A cam pushes this arm's tail down, and the arm lifts a coin tray.

Datum: the arm's shaft; u to the rear and v up along the resting arm.

- Tray: tab 9.28 × 2.5 at u = -54. A 1.2 mm lead passes just above it.
- Link pin: 3 mm seat, pressed in at (-19, 9); it pulls with 33 N.
- Crank on the outer face: its 5 mm hub enters the arm on the axis, and a 2.3 mm screw bites at u = -10.
- Cam: centre at (27.7, 4.6), outer radius 18.8. It comes down past the tail and must raise the arm by about 46 degrees. Its disc, radius 6.8, always turns there.
- Stop disc: radius 4.6 at (3.1, -18.2), to be met beyond 46 degrees.
- Cam's blow: about 11 N. Finger on the tray at rest: 10 N.
- Space across the arm: 3 mm.
- 30,000 a year.

The tail takes the cam's blows, so the arm is birch plywood, 2.5 mm thick and laser cut.

The tail ends at u = 17.2, with its top at 4.3 and a corner of only 1 mm radius. That corner stays under the cam's rim until the arm has risen 46 degrees. The rounded lower corner meets the stop disc at about 52.

The crank's hub lies in a notch 5.1 mm wide that opens down and to the rear, away from the pull of the link. Above it a hump leaves a neck 5.65 mm deep. An 11 N blow at 17 mm gives 11 × 17 / 13.3 = 14 MPa there. The neck is the arm's weakest place, and lifting the tray hard against the stop can break it.

A boss of 5.3 mm radius surrounds the pin's 2.9 mm press hole. The tray's slot has a 2.2 mm notch on top for the lead.

The part in CadQuery (millimetres):

```python
"""Left arm. The cam pushes its tail down."""

from math import cos, radians, sin, tan
import cadquery as cq

PLY = 2.5  # basswood craft plywood; the arms and the cam are birch
SLOT_W = PLY + 0.2
PILOT = 1.8
PRESS = 0.1
ARM_W = 13.6
ARM_REACH = 65.5
BOSS, BOSS_R = (-19, 9), 5.3
HUMP_V, HUMP_U = 8.2, (-10.5, -6, 4.4, 7.6)  # its rear slope stays outside the cam's circle
TAIL_U, TAIL_BOTTOM, TAIL_BOTTOM_R, NOTCH_ANGLE = 17.2, -4.8, 4, 50
TAIL_TOP, TAIL_TOP_R = 4.3, 1  # a high, square corner keeps the tail under the cam until the tray is at the mouth
CRANK_HUB_D = 5
CRANK_HOLES = (10, 15)
TRAY_U = -54
TRAY_TAB = 9.2
LEAD_NOTCH_D, LEAD_NOTCH_V = 2.2, 2.2
PIN_SEAT_D = 3


def polar(centre, radius, angle):
    return centre[0] + radius * cos(radians(angle)), centre[1] + radius * sin(radians(angle))


def arch(centre, radius):
    """A round top on a straight stem that starts at v = 0."""
    u, v = centre
    return (
        cq.Workplane("XY")
        .moveTo(u - radius, 0)
        .lineTo(u + radius, 0)
        .lineTo(u + radius, v)
        .threePointArc((u, v + radius), (u - radius, v))
        .close()
        .extrude(PLY)
    )


half = ARM_W / 2
hub_r = CRANK_HUB_D / 2 + 0.05
near, far = (polar((0, 0), hub_r, way * 90 - NOTCH_ANGLE) for way in (-1, 1))
run = 1 / tan(radians(NOTCH_ANGLE))

# the third number rounds that corner
belly = (near[0] + (near[1] + half) * run, -half, 1)
rear = [
    (far[0] + (far[1] - TAIL_BOTTOM) * run, TAIL_BOTTOM, 1),
    (TAIL_U, TAIL_BOTTOM, TAIL_BOTTOM_R),
    (TAIL_U, TAIL_TOP, TAIL_TOP_R),
    (HUMP_U[3], TAIL_TOP, 1),
    (HUMP_U[2], HUMP_V, 4),
    (HUMP_U[1], HUMP_V, 5),
    (HUMP_U[0], half, 5),
]

# the arm in (u, v), with the shaft's notch open to below
arm = (
    cq.Workplane("XY")
    .moveTo(half - ARM_REACH, -half)
    .lineTo(*belly[:2])
    .lineTo(*near)
    .threePointArc(polar((0, 0), hub_r, 180 - NOTCH_ANGLE), far)
    .polyline([p[:2] for p in rear], includeCurrent=True)
    .lineTo(half - ARM_REACH, half)
    .threePointArc((-ARM_REACH, 0), (half - ARM_REACH, -half))
    .close()
    .extrude(PLY)
)
for x, y, radius in [belly, *rear]:
    arm = arm.edges("|Z").edges(cq.selectors.NearestToPointSelector((x, y, PLY / 2))).fillet(radius)

result = (
    arm.union(arch(BOSS, BOSS_R))
    .moveTo(*BOSS)
    .circle((PIN_SEAT_D - PRESS) / 2)
    .cutThruAll()
    .moveTo(-CRANK_HOLES[0], 0)
    .circle(PILOT / 2)
    .cutThruAll()
    .moveTo(TRAY_U, 0)
    .rect(TRAY_TAB, SLOT_W)
    .cutThruAll()
    .cut(arch((TRAY_U, LEAD_NOTCH_V), LEAD_NOTCH_D / 2))
)
```
